Two round openings in a robot's cast upper arm let a fitter reach the reducer bolts. Each needs a cover that comes off for service and looks finished, since it is the most visible spot on the arm.

The opening is 150 mm across. Round it lies a recess, 182 mm across and 3 mm deep, with four M5 threads on a 166 mm circle, 9 mm deep. There is no pressure behind the cover and no load on it, apart from a knock or a hand leaning on it. Outside there is welding spatter and dust. Hoses sweep past close by, so nothing should catch them. The arm is moved fast, so keep it light. Both covers are the same: 40 a year.

A light round lid with a clean edge is a quick lathe job. I turn it from 185 mm 6061-T6, which gives the outline, face and chamfer without any tooling.

The disc is 181 mm across, so it drops into the 182 mm recess with 0.5 mm all round. It is 6 mm thick and stands 3 mm proud. The top 1.5 mm of its edge is chamfered so that a hose slides over it.

Four M5 countersunk screws on the 166 mm circle sit in the middle of the 16 mm ledge, and their heads end flush. About 3 mm of metal stays under each head. The 11.2 mm countersinks reach 83 + 5.6 = 88.6 mm from the centre. A 2 mm chamfer would end the top face at 88.5 mm, so each one would nick the visible edge by 0.1 mm. The 1.5 mm chamfer ends it at 89 mm, which leaves 0.4 mm of face outside each countersink. The disc weighs 0.785 × 18.1² × 0.6 × 2.7 = 0.42 kg. Paint finishes it.

The part in build123d (millimetres):

```python
"""Joint cap."""

import math
from functools import cache
from build123d import *

def sin(angle):
    return math.sin(math.radians(angle))


def cos(angle):
    return math.cos(math.radians(angle))


def ring_of(d, count, start=0, centre=(0, 0)):
    """Points evenly spaced on a circle of diameter d."""
    return [(centre[0] + d / 2 * cos(start + 360 * k / count), centre[1] + d / 2 * sin(start + 360 * k / count)) for k in range(count)]


CLEAR = {3: 3.4, 4: 4.5, 5: 5.5, 6: 6.6, 8: 9, 10: 11, 12: 13.5, 16: 17.5, 20: 22, 24: 26}
CAP_D = 181
CAP_SCREWS = ring_of(166, 4, 45)
HIGH = (Align.CENTER, Align.CENTER, Align.MAX)
CUT = Mode.SUBTRACT


def seats(way, level, points=((0, 0),), frame=Location()):
    """Places on a face that looks along way ("+X" to "-Z") at that level; points give the other two coordinates."""
    k = "XYZ".index(way[1])
    normal = [(-1 if way[0] == "-" else 1) * (i == k) for i in range(3)]
    return [frame * Location(Plane((*p[:k], level, *p[k:]), (0, 1, 0) if k == 0 else (1, 0, 0), normal)) for p in points]


def lifted(places, height):
    return [place * Pos(0, 0, height) for place in places]


def drill(places, d, depth, above=0):
    with Locations(*lifted(places, above)):
        Cylinder(d / 2, depth + above, align=HIGH, mode=CUT)


def countersink(places, thread, depth):
    drill(places, CLEAR[thread], depth)
    with Locations(*places):
        Cone(0, 1.12 * thread, 1.12 * thread, align=HIGH, mode=CUT)


def outline(points, radius=0):
    """A sketch of a polygon, with its corners rounded to one radius or to a radius each."""
    with BuildSketch() as sketch:
        with BuildLine():
            Polyline(*points, close=True)
        make_face()
        for point, r in zip(points, radius if isinstance(radius, (list, tuple)) else [radius] * len(points)):
            if r:
                fillet(sketch.vertices().sort_by_distance((*point, 0))[0], r)
    return sketch.sketch


def turned(profile):
    """Revolves a profile of (diameter, z) into the piece that is being built."""
    revolve(Plane.XZ * outline([(d / 2, z) for d, z in profile]), Axis.Z)


JOINT_CAP = [(0, 0), (CAP_D, 0), (CAP_D, 4.5), (CAP_D - 3, 6), (0, 6)]  # the chamfer stays clear of the countersinks


@cache
def make_joint_cap():
    with BuildPart() as part:
        turned(JOINT_CAP)
        countersink(seats("+Z", 6, CAP_SCREWS), 5, 6)
    return part.part


result = make_joint_cap()
```
